Two belt conveyors on a plank-laying machine must run in step, and this shaft drives both from one chain sprocket. All positions run from the sprocket hub's outer face. The hub fills 0 to 64 mm, with the chain's plane at 22 mm. A flanged ball bearing follows from 73 to 127 mm. The hubs of the two drive pulleys lie at 801 to 895 mm and 1,701 to 1,795 mm, and the pulleys also run in their conveyors' own bearings. Every bore is 40 mm; sprocket and pulleys have 12 mm keyways. Sprocket, bearing and pulleys each have set screws that hold them along the shaft. A guard sheet stands 13 mm outside the datum. The motor can put in 330 N m at 60 rpm, 600 N m at peak, through a sprocket of 57 mm pitch radius. The hall is dry and dusty. Two are needed each year.

Every neighbour has the same 40 mm bore and its own set screws, so the shaft needs no shoulders. It is a 1,807 mm length of hardened and ground bar. The surface is already to size, so bearing and pulleys slide along it, and nobody has to turn a slender 1.8 m piece.

Rated motor torque gives 16 × 330,000 / (π × 40³) = 26 MPa in shear in the plain bar, and perhaps twice that at a keyseat. The chain pulls 330 / 0.057 = 5.8 kN, some 78 mm from the bearing's middle, which bends the shaft to about 72 MPa. At the motor's peak both nearly double, and are still low.

Three milled keyseats, 12 mm wide, 56 mm long and 5 mm deep, sit at 32, 857 and 1,757 mm, inside their hubs. They lie in one line, so one clamping angle serves all three. The bar's hard skin, about 60 HRC, needs a carbide cutter. One end is flush with the sprocket hub, clear of the guard; the other runs 12 mm past the last pulley. Both have 0.5 mm chamfers for sliding the hubs on.

CAD program (CadQuery, mm):

```python
"""Line shaft, along Z. The sprocket hub's outer face, the brief's datum, is at z = 147; the brief's positions run from there toward -Z."""

import cadquery as cq

LEAD_IN = 0.5

ARM_X = 50
FEED_X = -1110
CHAIN_PLANE = 125
SPROCKET_HUB = (74, -42, 22)
SPROCKET_KEY = CHAIN_PLANE + sum(SPROCKET_HUB[1:]) / 2
CONVEYOR_X = (ARM_X - 450, ARM_X + 450)
LINE_SHAFT = (FEED_X - CONVEYOR_X[1] - 50, CHAIN_PLANE + SPROCKET_HUB[2])
LINE_KEYS = (*(FEED_X - x for x in CONVEYOR_X), SPROCKET_KEY)
AXLE_KEY = (12, 8, 56, 15)  # width, height, length, floor

start, end = LINE_SHAFT
width, height, length, floor = AXLE_KEY

shaft = (
    cq.Workplane("XY", origin=(0, 0, start))
    .circle(40 / 2)
    .extrude(end - start)
    .faces("|Z")
    .edges()
    .chamfer(LEAD_IN)
)

keyseats = (
    cq.Workplane("YZ", origin=(floor, 0, 0))
    .pushPoints([(0, z) for z in LINE_KEYS])
    .slot2D(length, width, 90)
    .extrude(height)
)

result = shaft.cut(keyseats)
```
